This is the dark lower side cover of a delivery robot, between wheels and cargo body. Two a robot, 120 a year; rain, kicks and sun.

Heights are from its lower edge, depths inward from the side's outline at the top, an arc of radius 4500 mm.
- Top: a foam gasket at height 103.
- Ends: the neighbouring covers' edges stand 453 apart. A rubber H-strip on each has a 1 mm web and grips 3 mm sheet.
- Two ABS lugs, 24 wide, 85 either side of the middle. Their faces lean 14.5 degrees, from 26 deep at height 17 to 20.6 deep at height 38.
- Below: a soft seal 32.5 to 42.5 deep, height 1 to 9, which the cover must press from outside and below.
- A range sensor looks out through it: oval nose 40 x 20, middle, height 33.

I vacuum form it in ABS: it bonds to the lugs with solvent, and 120 a year suit a soft tool. The wall is 3 mm, to fit the strips.

The face leans in 14.5 degrees, parallel to the lugs with 0.2 mm for glue. Below them it curls inward on a 35 mm outside radius, so that its inner skin presses about 2.7 mm into the seal's lower corner. Formed sideways, neither lean nor curl is an undercut.

It is 447 mm long. That leaves about 2 mm at each end before the strip's web, where 50 degrees of warming lengthen the band by about 1.8 mm in all. A routed slot of 42 x 22 mm clears the sensor's nose by at least 0.5 mm all round. Black paint protects the ABS from sun.

The model, in CadQuery:

```python
"""Side band, in its place on the robot's +x side. z = 0 is the ground and the lower edge is z = 255.
Depths count inward from the side's outline at z = 360, 2 mm above the band's top edge; its middle is x = 280, y = 0."""

from math import cos, radians, sin, tan
import cadquery as cq

WALL = 3  # formed panels
SEAM = 1
PANEL_GAP = 3
WAIST_GAP = 2.6
HALF_W = 280
SIDE_R = 4500
PANEL_SEAM_Y = 225
BAND_Z = 255
WAIST_Z = 360
SHELL_TOP = 695
BAND_LEAN = 14.5
BAND_ROUND, BAND_BASE = 35, 246
RANGER = (42, 22)
RANGER_Z = 288


def band_inset(z, wall=0):
    return (WAIST_Z - z) * tan(radians(BAND_LEAN)) + wall / cos(radians(BAND_LEAN))


def round_point(radius, angle):
    """A point on the band's lower round, in the section at y = 0."""
    z = BAND_BASE + BAND_ROUND
    x = HALF_W - band_inset(z, BAND_ROUND)
    return x + radius * cos(radians(angle)), z + radius * sin(radians(angle))


top = WAIST_Z + SEAM / 2 - WAIST_GAP
inner_round = BAND_ROUND - WALL
mid_angle = -(90 + BAND_LEAN) / 2
axis_x = HALF_W - SIDE_R  # centre of the side's bow

# The wall's section, turned about the centre of the bow; the ring's seam is put on the far side
ring = (
    cq.Workplane("XZ")
    .moveTo(HALF_W - band_inset(top), top)
    .lineTo(*round_point(BAND_ROUND, -BAND_LEAN))
    .threePointArc(round_point(BAND_ROUND, mid_angle), round_point(BAND_ROUND, -90))
    .lineTo(*round_point(inner_round, -90))
    .threePointArc(round_point(inner_round, mid_angle), round_point(inner_round, -BAND_LEAN))
    .lineTo(HALF_W - band_inset(top, WALL), top)
    .close()
    .revolve(360, (axis_x, 0, 0), (axis_x, 1, 0))
    .rotate((axis_x, 0, 0), (axis_x, 0, 1), 180)
)

panel = (
    cq.Workplane("XY", origin=(HALF_W, 0, BAND_Z))
    .box(HALF_W, 2 * PANEL_SEAM_Y - PANEL_GAP, SHELL_TOP, centered=(True, True, False))
)

side_opening = (
    cq.Workplane("YZ")
    .center(0, RANGER_Z)
    .slot2D(*RANGER)
    .extrude(HALF_W + 5)
)

result = ring.intersect(panel).cut(side_opening)
```
